We need the cam that holds a generator door shut. It sits on the inner end of a quarter-turn handle's spindle. Take the spindle's axis and the door's outer face as datums.

- Spindle: a 10 mm square that starts 40 mm in, with an M6 thread in its end.
- Door frame: its rear face is also 40 mm in, and its edge is 46 mm to the side of the spindle. Locked, the cam lies behind that edge.
- Unlocked, 90° round, the cam must clear the edge so that the door can swing.
- The rubber seal can hold the door 7 mm short of shut. The turning cam must catch the frame there and draw the door in.

Storm suction on the door is estimated at 950 N at the cam, still to be tested. The set stands outdoors, often near the sea. All the handles turn the same hand. We need 2,400 a year.

The cam has to pull the door in, hold it against wind and survive salt air while it rubs on the frame. Paint would wear off there, so it is bare stainless 304, laser cut from 6 mm sheet and bent once.

The plate reaches 62 mm from the spindle, 16 mm past the frame's edge. A flap on its leading side bends 20° away from the frame. Its tip stands about 8 mm back, enough to catch a door that is 7 mm open. Turned to unlocked, the flap reaches 42 mm sideways and clears the edge by 4 mm.

The 10.2 mm square hole leaves 21.8 mm of the 32 mm width. At its edge 950 N × 41 mm / 131 mm³ = 297 N/mm², above the yield of about 210, so the cam may take a small set in such a storm. The fully plastic section, 196 mm³, needs only 199 N/mm² and still holds. A pull test must confirm it.

The model, in CadQuery:

```python
"""Latch cam."""

import math
import cadquery as cq

SEAT_Y = 460  # rear face of the door frame; like SIDE_Y, the door's outer face, it is measured from the generator's middle
SIDE_Y = 500
WALL = SIDE_Y - SEAT_Y
SPINDLE_SQUARE = 10
CAM_T = 6
CAM_W = 32
CAM_REACH = 62


def polar(radius, angle):
    return (radius * math.cos(math.radians(angle)), radius * math.sin(math.radians(angle)))


half, middle, (run, rise) = CAM_W / 2, WALL + CAM_T / 2, polar(24, 20)

plate = (
    cq.Workplane("XY", origin=(-half, WALL, -half))
    .box(CAM_REACH + half, CAM_T, CAM_W, centered=False)
    .edges("|Y and (<X or <Z)")
    .fillet(10)
)

# ramp that draws the door in
inside, outside = CAM_T, 2 * CAM_T  # bend radii
bend_y = WALL + outside
bend_z = half + 2 - (inside + CAM_T / 2) * math.tan(math.radians(20 / 2))
tip_y, tip_z = middle + rise, half + 2 + run


def across(y, z, distance):
    """The point at a distance from (y, z), square to the sloping run."""
    along, up = polar(distance, 20)
    return (y - along, z + up)


ramp = (
    cq.Workplane("YZ", origin=(CAM_REACH - 32, 0, 0))
    .moveTo(WALL, 0)
    .lineTo(WALL, bend_z)
    .tangentArcPoint(across(bend_y, bend_z, outside), relative=False)
    .lineTo(*across(tip_y, tip_z, CAM_T / 2))
    .lineTo(*across(tip_y, tip_z, -CAM_T / 2))
    .lineTo(*across(bend_y, bend_z, inside))
    .tangentArcPoint((WALL + CAM_T, bend_z), relative=False)
    .lineTo(WALL + CAM_T, 0)
    .close()
    .extrude(32)
)

spindle = (
    cq.Workplane("XY", origin=(0, middle, 0))
    .box(SPINDLE_SQUARE + 0.2, CAM_T, SPINDLE_SQUARE + 0.2)
    .edges("|Y")
    .fillet(0.5)
)

result = plate.union(ramp).cut(spindle)
```
